- Joins an arm to the shoulder of a life-size display figure. The household fits the arm and takes it off again each year.
- The arm is a 14 mm steel tube with a 5.2 mm cross hole 34 mm from its end, for an M5 screw and nut. Arm and socket are painted black; the thickest coat adds 0.25 mm to the arm's diameter.
- Datum: the socket's root. On the right side the root stands on a flat steel lever, and an 11.8 mm shaft end sticks 2.5 mm up inside it. On the left the socket lies along the front of a 20 mm square steel bar, with 30 mm of contact.
- The right socket passes through a 20 mm hole in a fixed guard and rocks in it.
- Worst load: 21 N m of bending, from 35 N on a hand 600 mm away. The arm turns forward just outside the socket, so in another direction the same 35 N twists it in the socket with 21 N m.
- 20,000 a year, two per figure.

One socket can serve both shoulders if it is a plain tube that welds either on its end or along its side. I saw it from S355 tube, 17.2 mm outside with a 1.4 mm wall, 60 mm long.

The 14.4 mm bore lets the arm slide in by hand only if it is kept bare: the thickest coat makes the arm 14.25 mm and leaves 0.15 mm. The same coat inside would narrow the bore to 14.15 mm and the cross hole to 4.95 mm, and neither arm nor screw would go in. Both must be plugged for painting. Sawn tube does not ensure the 0.15 mm: a wall 10% too thick takes 0.28 mm off the bore. So the bore must be drilled to 14.4 mm after welding, as deep as the arm goes. The arm stops 10 mm from the root, clear of the shaft end, and has 50 mm of support. The play, 0.4 mm as drawn and without paint, then moves a hand 600 mm away by about 5 mm. The screw's 0.2 mm of play in the holes of socket and arm lets that hand swing further about the socket's axis: 600 x (0.2 / 8.6 + 0.2 / 7) is about 30 mm. The 5.2 mm cross hole goes through both walls 44 mm from the root, to meet the arm's own.

In the full section 21,000 / 254 mm³ gives 83 MPa. At the cross hole, if it took the whole moment, about 140 MPa; yield is 355. The screw alone holds the twist: 21,000 / 15.8 mm is 1330 N on each wall, which bears on 5 x 1.4 mm at 190 MPa. Under the thickest coat the outside leaves 1.3 mm all round in the guard's hole.

The part in CadQuery (millimetres):

```python
"""Arm socket."""

import cadquery as cq

ARM_SOCKET_D, ARM_SOCKET_WALL, ARM_SOCKET_L = 17.2, 1.4, 60
ARM_PIN_AT = 44
ARM_PIN_HOLE = 5.2

tube = (
    cq.Workplane("XY")
    .circle(ARM_SOCKET_D / 2)
    .circle(ARM_SOCKET_D / 2 - ARM_SOCKET_WALL)
    .extrude(ARM_SOCKET_L)
)
cross_hole = (
    cq.Workplane("YZ", origin=(0, 0, ARM_PIN_AT))
    .circle(ARM_PIN_HOLE / 2)
    .extrude(ARM_SOCKET_D, both=True)
)

result = tube.cut(cross_hole)
```
